Between a brace's knee lever and its calf shell sits a link that lets the two settle into line, up to 3° each way about an upright pin, before all is screwed tight. Take the knee axis as origin, x forward, y up the shank, z away from the leg. The 8 mm pin stands at x = 0, z = 5, in a window of the lever from y = −24.5 to −56.5. The window runs from x = −9.2 to 8.5 at its foot, and widens to x = 15.6 at y = −36.5. Two flanged bushes ride on it, each 10 mm outside and 9 mm long, with a 12 × 1 mm flange. The window's side rails have their inner face at z = −2, and the lever ends at y = −67.5. The calf's metal lies at z = −8, tapped M5 at (−6, −75), (6, −75) and (10.9, −36.5). The link passes 130 N m about the knee axis. 400 a year.

The link needs a barrel on the pin and a plate on the calf, with little height between them. It is milled in one from tempered 42CrMo4 bar, from both sides, and the 10 mm bore is reamed in a jig.

The barrel is 29.9 mm long. With both flanges it fills the 32 mm window with 0.1 mm to spare. The bushes' centres lie 20.9 mm apart, so 130 N m puts 6.2 kN on each. The barrel is 14 mm thick over its ends, leaving 2 mm of steel round the bore, and joins the plate through a solid web.

The plate is 4.9 mm thick and stays 1.1 mm under the rails, of which 3° of turn takes up 0.9 mm at the plate's edges. Past the lever's end it thickens to 8 mm under two countersunk screws. The third is reached through the window, so the barrel is scalloped to clear its head. That leaves 0.8 mm of steel beside the bore at the thinnest place, 2 mm below the end of the upper bush.

CAD program (build123d, mm):

```python
"""Calf adapter."""

import math
from collections import namedtuple
from build123d import *

POINT = math.tan(math.radians(20))
Bore = namedtuple("Bore", "at along d depth kind sink pitch thread point", defaults=("drill", 0, 0, 0, POINT))
DOWN = (0, 0, -1)
M5_SINK = 9.5
ARM_BACK = -2
SWIVEL_Z = 5
BARREL_D = 14
BARREL_WAIST = 13
COLLAR_L = 5.5
BARREL_Y = (-25.55, -55.45)
BUSH_D = 10
SWIVEL_ROOM, ADAPTER_T = 1.1, 4.9  # under the lever's rails, so that the adapter turns 3 degrees each way
ADAPTER_Z = (ARM_BACK - SWIVEL_ROOM - ADAPTER_T, ARM_BACK - SWIVEL_ROOM)
ADAPTER_PAD, ADAPTER_EDGE, SCOOP, SCOOP_R, SCOOP_Y = (-69, -81, 0), 1.6, 1.5, 7.5, -89.4
ADAPTER = ((-15, BARREL_Y[0], 4), (-17, -42, 20), (-11.5, -76, 30), (-7.5, -96, 7.5), (7.5, -96, 7.5), (11.5, -76, 30), (17.5, -42, 20), (17.5, BARREL_Y[0], 4))
ADAPTER_SCREWS = ((-6, -75, ADAPTER_PAD[2]), (6, -75, ADAPTER_PAD[2]), (10.9, -36.5, ADAPTER_Z[1]))
ADAPTER_BORES = (*(Bore(p, DOWN, 5.3, 9, "drill", M5_SINK) for p in ADAPTER_SCREWS),
                 Bore((0, BARREL_Y[0], SWIVEL_Z), (0, -1, 0), BUSH_D, 32, "ream", BUSH_D + 0.6))


def rounded(corners, plane=Plane.XY):
    """A polygon of (x, y, corner radius)."""
    with BuildSketch() as sketch:
        Polygon(*(c[:2] for c in corners), align=None)
        for x, y, radius in corners:
            if radius:
                fillet(sketch.vertices().sort_by_distance((x, y, 0))[0], radius)
    face = sketch.face()
    return plane * (face if face.normal_at().Z > 0 else -face)


def level(z):
    return Plane.XY.offset(z)


def half_section(profile, bore=()):
    """The half section of a turned piece from its outside and its bore, both as (diameter, z) from the lower end."""
    inside = bore or ((0, profile[0][1]), (0, profile[-1][1]))
    return rounded([(d / 2, z, 0) for d, z in (*profile, *reversed(inside))], Plane.XZ)


def drill(bores):
    """Cuts the holes in the piece that is being built. Threads are plain, at the major diameter."""
    for b in bores:
        core = b.d - b.pitch
        wall = [(b.d, 0), (b.d, b.thread), (core, b.thread), (core, b.depth)] if b.kind == "tap" else [(b.d, 0), (b.d, b.depth)]
        if b.sink:
            wall[:1] = [(b.sink, 0), (b.d, (b.sink - b.d) / 2)]
        tip = b.depth + (0 if b.kind == "flat" or core > 20 else core / 2 * b.point)
        plane = Plane(origin=b.at, z_dir=b.along)
        revolve(plane * half_section(wall, ((0, 0), (0, tip))), Axis(b.at, b.along), mode=Mode.SUBTRACT)


low, top = ADAPTER_Z
with BuildPart() as adapter:
    extrude(rounded(ADAPTER, level(low)), top - low)
    fillet(adapter.edges().group_by(Axis.Z)[-1], ADAPTER_EDGE)
    with Locations((0, SCOOP_Y, top - SCOOP + SCOOP_R)):  # a dished scoop in the tip
        Sphere(SCOOP_R, rotation=(90, 0, 0), mode=Mode.SUBTRACT)
    start, end, height = ADAPTER_PAD
    with BuildSketch(level(low)):  # the pad under the two screws
        add(rounded(ADAPTER))
        add(rounded(((-14, start, 0), (-14, end + 3, 0), (0, end - 5, 14), (14, end + 3, 0), (14, start, 0))), mode=Mode.INTERSECT)
    extrude(amount=height - low)
    for y, length, d in ((BARREL_Y[0], COLLAR_L, BARREL_D), (BARREL_Y[0], BARREL_Y[0] - BARREL_Y[1], BARREL_WAIST), (BARREL_Y[1] + COLLAR_L, COLLAR_L, BARREL_D)):
        with BuildSketch(Plane.XZ.offset(-y)):
            with Locations((0, SWIVEL_Z)):
                Circle(d / 2)
                Rectangle(d, SWIVEL_Z - low, align=(Align.CENTER, Align.MAX))
        extrude(amount=length)
    with Locations(ADAPTER_SCREWS[2]):  # scallop for the third screw
        Cylinder(M5_SINK / 2 + 0.35, 20, align=(Align.CENTER, Align.CENTER, Align.MIN), mode=Mode.SUBTRACT)
    drill(ADAPTER_BORES)

result = adapter.part
```
